- Soft mount between a servo's ear and the screw that holds it to a tray. It keeps vibration off the servo.
- Ear: 2.5 mm thick, with a 4.4 mm hole that opens to the ear's end through a 2.7 mm slot.
- From the hole's centre: case wall 3.75 mm along the ear; across it, a gusset at 3.95 mm on one side and a rib at 4.3 mm on the other.
- Inside it: a brass eyelet 2.6 mm outside, which the screw clamps.
- Load: the four on a servo share a sideways pull of 95 N.
- Must stay in place when the servo is handled before mounting.
- Damp outdoor air, 0 to 40 °C.
- 200,000 a year.

The ear must not touch the screw or the tray, so rubber has to lie above, below and inside the hole. One NBR moulding does this with two lips and a neck.

The neck is 4.4 mm across and fills the hole. The lips are 2.1 mm apart on a 2.5 mm ear, so they grip it with 0.4 mm of squeeze and the piece stays put. It can be pushed in from the ear's end, where the rubber gives way at the slot.

Each lip is 1 mm thick and measures 7.8 × 5.8 mm. The long side lies across the ear, where 3.9 mm from the centre just fits beside the gusset. The short side leaves 0.85 mm to the case wall.

The bore is 2.4 mm, 0.2 mm under the eyelet, which it holds by stretching. The mould parts through the axis, and a pin forms the bore and draws out first.

CAD program (CadQuery, mm):

```python
"""Grommet."""

import cadquery as cq

ear_t = 2.5
mount_d = 4.4
grommet_l, grommet_w, grommet_lip, grommet_edge_r, grommet_bore, grommet_grip = 7.8, 5.8, 1, 0.35, 2.4, 0.4
grommet_h = ear_t - grommet_grip + 2 * grommet_lip

lip = (
    cq.Workplane("XY")
    .rect(grommet_l, grommet_w)
    .extrude(grommet_lip)
    .edges("|Z")
    .fillet(0.5)
    .faces("<Z")
    .edges()
    .fillet(grommet_edge_r)
)

result = (
    cq.Workplane("XY")
    .circle(mount_d / 2)
    .extrude(grommet_h)
    .union(lip)
    .union(lip.mirror("XY").translate((0, 0, grommet_h)))
    .faces(">Z")
    .workplane(origin=(0, 0, grommet_h))
    .hole(grommet_bore)
)
```
